Please design the seal between a motor's cast neck and the flat steel plate that carries its terminal box. Coolant, either emulsion or cutting oil, splashes the joint all day and must not reach the wiring inside. There is no pressure behind it.

Take positions from the centre of the neck's face, x across and y toward the pump end. The face measures 49 x 36 mm. Its window, 41 x 13 across 26 x 28 mm, leaves each pad supported. Five round pads, 7 mm across, stand 1.2 mm above the face at (±17.5, ±11) and (0, 11). The plate is screwed down hard onto them, so the gap for the seal is always 1.2 mm.

Three motor leads pass at (0, -4), through a 20 mm hole in the plate and on into a grommet of 10 mm bore. The plate overhangs the neck on all sides. Yearly need: 10,000.

The pads fix the gap, so the sheet's thickness alone sets the squeeze. Nitrile of 1.5 mm is pressed to 1.2 mm, which is 0.3 / 1.5 = 20 %. A 1.2 mm sheet would not be squeezed at all. Nitrile also stands both oil and emulsion.

It is a flat piece, die cut in one stroke: 50 x 36 mm with 5 mm corners, to cover the neck's face. Five 7.5 mm holes drop over the pads with 0.25 mm to spare all round, so no rubber is caught between pad and plate. Outside the corner holes a strip at least 3.25 mm wide remains to keep the splash out.

The leads get a 14 mm hole at (0, -4). It is wider than the grommet's bore, but its edge stands 3 mm inside the plate's 20 mm hole, so the leads touch rubber there before steel.

CAD program (CadQuery, mm):

```python
"""Neck gasket."""

import cadquery as cq

NECK_SCREWS = (35, 22)
PAD_D = 7
EARTH_AT = (0, 11)
LEAD_AT = (0, -4)
GASKET_T = 1.5
NECK_GASKET = (50, 36, 5)
GROMMET_HOLE = 14

NECK_HOLES = [
    (x * NECK_SCREWS[0] / 2, y * NECK_SCREWS[1] / 2) for x in (-1, 1) for y in (-1, 1)
]
NECK_TAPS = [*NECK_HOLES, EARTH_AT]
length, width, corner_r = NECK_GASKET

result = (
    cq.Workplane("XY")
    .rect(length, width)
    .extrude(GASKET_T)
    .edges("|Z")
    .fillet(corner_r)
    .faces(">Z")
    .workplane(origin=(0, 0, 0))
    .pushPoints([LEAD_AT])
    .hole(GROMMET_HOLE)
    .faces(">Z")
    .workplane(origin=(0, 0, 0))
    .pushPoints(NECK_TAPS)
    .hole(PAD_D + 0.5)
)
```
